Dust and splashes must stay out of the connection box in a robot's base, where its lid meets the casting. The box's opening is 186 × 604 mm with corners of 16 mm radius. Around it runs a machined rebate, 10 wide and 2 deep, open towards the inside. A flat steel lid 3 mm thick is drawn down onto the metal outside the rebate by fourteen M6 screws, up to 120 mm apart. Fitters open the lid now and then to reach the boards, and the seal should survive that. Temperatures are 5 to 40 °C. Each of the 500 robots a year has one lid.

A thin lid with widely spaced screws would bow over a hard rubber seal and leak between them. Closed-cell EPDM sponge needs little force and takes up no water.

It is 3 mm thick. The lid stops on metal, so the rebate squeezes the sponge to 2 mm, by a third, however hard the screws are tightened. That also keeps it from being crushed when the box is opened and closed repeatedly.

The frame is 8.5 mm wide. It keeps 1 mm back from the opening, so that it does not hang into the box, and 0.5 mm from the rebate's wall, which gives the sponge room to spread. Outside it measures 205 × 623 mm. It lies inside the ring of screws and needs no holes. A steel-rule die cuts it from sheet in one stroke, without a joint that could open.

CAD program (build123d, mm):

```python
"""Cover gasket."""

import math
from typing import NamedTuple
from build123d import *

UP = (0, 0, 1)


class Boss(NamedTuple):
    """A circle that an outline wraps round. Plain (x, y, r) in an outline is a corner rounded by r."""
    x: float
    y: float
    r: float


PITCH = {4: 0.7, 5: 0.8, 6: 1, 8: 1.25, 10: 1.5, 12: 1.75, 16: 2, 20: 2.5, 24: 3}
LEAD_IN = 0.8
REBATE_WIDTH = 10
SPONGE = 3
LID_OPENING = (-614, -428, -302, 302, 16)
PANEL_OPENING = (-292, 292, 40, 158, 3)


def outline(points):
    """A face bounded anticlockwise by straight lines, rounded corners and bosses."""
    wrapped = [p.r if isinstance(p, Boss) else 0 for p in points]
    lines = []
    for k, p in enumerate(points):
        n = (k + 1) % len(points)
        a, b = Vector(*p[:2]), Vector(*points[n][:2])
        way, lean = (b - a).normalized(), (wrapped[k] - wrapped[n]) / (b - a).length
        normal = way * lean + Vector(way.Y, -way.X) * math.sqrt(1 - lean ** 2)
        lines.append([a + normal * wrapped[k], b + normal * wrapped[n]])
    ways = [(b - a).normalized() for a, b in lines]
    for k, p in enumerate(points):
        if not isinstance(p, Boss):
            trim = p[2] * math.tan(math.radians(ways[k - 1].get_angle(ways[k])) / 2)
            lines[k - 1][1] -= ways[k - 1] * trim
            lines[k][0] += ways[k] * trim
    edges = []
    for k, p in enumerate(points):
        if p[2]:
            edges.append(Edge.make_tangent_arc(lines[k - 1][1], ways[k - 1], lines[k][0]))
        edges.append(Edge.make_line(*lines[k]))
    return Face(Wire(edges))


def oblong(x0, x1, y0, y1, r=0):
    return [(x0, y0, r), (x1, y0, r), (x1, y1, r), (x0, y1, r)]


def widened(sizes, by):
    x0, x1, y0, y1, r = sizes
    return oblong(x0 - by, x1 + by, y0 - by, y1 + by, r + by)


def spun(points):
    """An outline in r and z, revolved about z."""
    with BuildPart() as part:
        revolve(Plane.XZ * outline(points), Axis.Z)
    return part.part


def facing(point, out):
    """The place at that point whose z looks along out."""
    return Plane(origin=point, z_dir=out).location


def cutters(cuts):
    """The metal that these features take away."""
    solids = []
    for cut in cuts:
        r = cut.d / 2
        if cut.kind == "face":
            profile = [(r, 0), (r, cut.depth + 1), (0, cut.depth + 1), (0, 0)]
        elif cut.kind == "tap":
            core, floor = r - PITCH[cut.d] / 2, -cut.depth - 2 * PITCH[cut.d]
            profile = [(0, floor), (core, floor), (core, -cut.depth), (r, -cut.depth), (r, 1), (0, 1)]
        elif cut.kind in ("seat", "cored", "ream", "bore"):
            profile = [(0, -cut.depth), (r, -cut.depth), (r, -LEAD_IN), (r + LEAD_IN, 0), (0, 0)]
        else:
            profile = [(0, -cut.depth), (r, -cut.depth), (r, 1), (0, 1)]
        tool = spun([(*p, 0) for p in profile])
        solids += [facing(spot, cut.out) * tool for spot in cut.spots]
    return solids


def machine(cuts):
    """Cuts these features into the part that is being built."""
    for cut in cuts:
        add(cutters([cut]), mode=Mode.SUBTRACT)


def pierced(points, holes=(), windows=()):
    """A flat outline with round holes, as (diameter, places), and windows."""
    with BuildSketch() as sketch:
        add(outline(points))
        for d, places in holes:
            with Locations(*places):
                Circle(d / 2, mode=Mode.SUBTRACT)
        for window in windows:
            add(outline(window), mode=Mode.SUBTRACT)
    return sketch.face()


COVER_GASKET, PLATE_GASKET = [(widened(opening, REBATE_WIDTH - 0.5), [], [widened(opening, 1)]) for opening in (LID_OPENING, PANEL_OPENING)]  # closed-cell EPDM
face = pierced(*COVER_GASKET)
thickness = SPONGE
cuts = ()

with BuildPart() as part:
    extrude(face, thickness, dir=UP)
    machine(cuts)

result = part.part
```
